At the rear of a motor's 28 g rotor, one part has to space the bearing from the main magnet, carry a small sensor magnet and offer material for balancing. It sits on a 3 mm shaft. From the end of the main magnet, which is 10 mm across in a 10.4 mm sleeve, the bearing begins at 7.5 mm. Its inner ring is 4.2 mm across, and a fixed shield starts at 4.45 mm, only 0.1 mm below the ring's face. The sensor magnet, 10 mm outside, 5 mm inside and 3 mm long, lies from 2.2 to 5.2 mm. The rotor is put in through an 11 mm coil and a 10.8 mm board. Speed reaches 73,000 rpm at up to 125 °C, and the main magnet may sit 0.01 mm off centre, which asks for 0.1 g mm of correction here. One per motor, 20,000 a year.

Balancing means removing mass, so I want a dense metal that mills cleanly and leaves the magnets' fields alone. Brass does all three, and the ring is turned in one piece from bar.

A disc of 10.2 mm, 1.2 mm thick, lies against the main magnet and passes the board's bore. A flat milled 1.5 mm deep over 0.9 mm of its thickness takes away 0.057 g at 4.2 mm radius. That is 0.24 g mm, over twice what is asked. The last 0.3 mm beside the magnet stays whole.

A collar of 6.5 mm holds the sensor magnet 1 mm off the disc, so the cutter has somewhere to run out. The hub is 4.96 mm for the magnet's 5 mm bore, which leaves room for glue. Over its last 0.4 mm it tapers to 4.2 mm and so touches only the bearing's inner ring; at full width it would run only 0.1 mm from the shield. The bore is 3.02 mm, to slide on and be bonded.

CAD program (CadQuery, mm):

```python
"""Rear balancing ring."""

import cadquery as cq

EDGE = 0.15  # broken edges
SHAFT_D = 3  # shaft 3 g5, a few microns under, so that the inner rings slide on
BOND = 0.02  # play of a bonded seat
WIDE_BOND = 0.04  # the same in the magnets' bores
INNER_RING_D = 4.2
REAR_BEARING_Z = 53.9
STACK_Z = 10.4
MAGNET_L = 36
RING_D = 10.2
RING_T = 1.2
RING_BORE = SHAFT_D + BOND
COLLAR_D = 6.5
COLLAR_L = 1
SENSOR_MAGNET_BORE = 5
HUB_D = SENSOR_MAGNET_BORE - WIDE_BOND
HUB_NOSE = 0.4  # the nose touches only the bearing's inner ring
REAR_RING_Z = STACK_Z + MAGNET_L
REAR_RING_L = REAR_BEARING_Z - REAR_RING_Z

length = REAR_RING_L
collar = COLLAR_L

bore_rims = cq.selectors.RadiusNthSelector(0)
outer_rims = cq.selectors.RadiusNthSelector(-1)

result = (
    cq.Workplane("XZ")
    .polyline([
        (RING_BORE / 2, 0), (RING_D / 2, 0), (RING_D / 2, RING_T),
        (COLLAR_D / 2, RING_T), (COLLAR_D / 2, RING_T + collar), (HUB_D / 2, RING_T + collar),
        (HUB_D / 2, length - HUB_NOSE), (INNER_RING_D / 2, length), (RING_BORE / 2, length)])
    .close()
    .revolve(360, (0, 0, 0), (0, 1, 0))
    .edges(bore_rims + outer_rims)
    .chamfer(EDGE)
)
```
